When a gripper's fork pulls out from under a sack, the sack must stay where it is. Design the fixed piece that holds it back.

Heights are from the tops of the tines; distances forward are from the front of their upright shanks, with the fork shut.
- Nine tines, 20 mm thick, in a row 516 mm wide. They reach 365 mm forward and draw back by 340. Each turns up into its shank in a bend of 30 mm inside radius.
- The fork's carriage, 574 mm wide, passes through above, at 343 to 355 mm.
- Two brackets hang from the frame, their outer faces 592 mm apart. Each offers a strip 24 mm wide, from 270 to 330 mm up, centred 25 mm forward. Your piece is welded there.

Sacks are 100 to 175 mm thick, of paper or woven plastic, and must not be torn. The fork can drag one against the piece with 754 N. Damp, dusty air. 500 a year.

The sack needs a smooth edge low down, across the whole row, with nothing in the carriage's way. One 20 mm rod of 304 bent into a U gives that: no paint to rub off, no corner to tear a sack.

The crossbar lies 10 mm above the tines. Its front face is 35 mm forward. The tips draw back to 25, so they leave the sack by 10 mm. With the fork shut, 9 mm remain between the bar and the tines' bends.

The legs stand 612 mm apart, against the brackets' outer faces and clear of the carriage. They are 310 mm long from the bar's axis and overlap the brackets by 60 mm for the weld. The bends have a 40 mm radius, twice the rod's thickness. The cut ends are chamfered 2 mm.

With 754 N all at mid-span, the bar sees 754 × 612 / 4 = 115 N m, or 147 MPa. Each leg sees about 120 MPa at its bracket. Both stay below yield.

CAD program (CadQuery, mm):

```python
"""Stripper. x runs across the row, y up and z back; the tops of the tines are at y = -610, the fronts of their shanks at z = 25."""

import cadquery as cq

FRAME_X = 290
TINE_D = 20
ROD_BEND = 40
STRIPPER_T = 6
STRIPPER_Z = (-280, -590)
ROD_CHAMFER = 2
STRIPPER_X = FRAME_X + STRIPPER_T + TINE_D / 2

path = (
    cq.Workplane("XY")
    .moveTo(-STRIPPER_X, STRIPPER_Z[0])
    .lineTo(-STRIPPER_X, STRIPPER_Z[1] + ROD_BEND)
    .tangentArcPoint((-STRIPPER_X + ROD_BEND, STRIPPER_Z[1]), relative=False)
    .lineTo(STRIPPER_X - ROD_BEND, STRIPPER_Z[1])
    .tangentArcPoint((STRIPPER_X, STRIPPER_Z[1] + ROD_BEND), relative=False)
    .lineTo(STRIPPER_X, STRIPPER_Z[0])
)

rod = (
    cq.Workplane("XZ", origin=(-STRIPPER_X, STRIPPER_Z[0], 0))
    .circle(TINE_D / 2)
    .sweep(path)
    .faces("%PLANE")
    .edges()
    .chamfer(ROD_CHAMFER)
)

result = rod
```
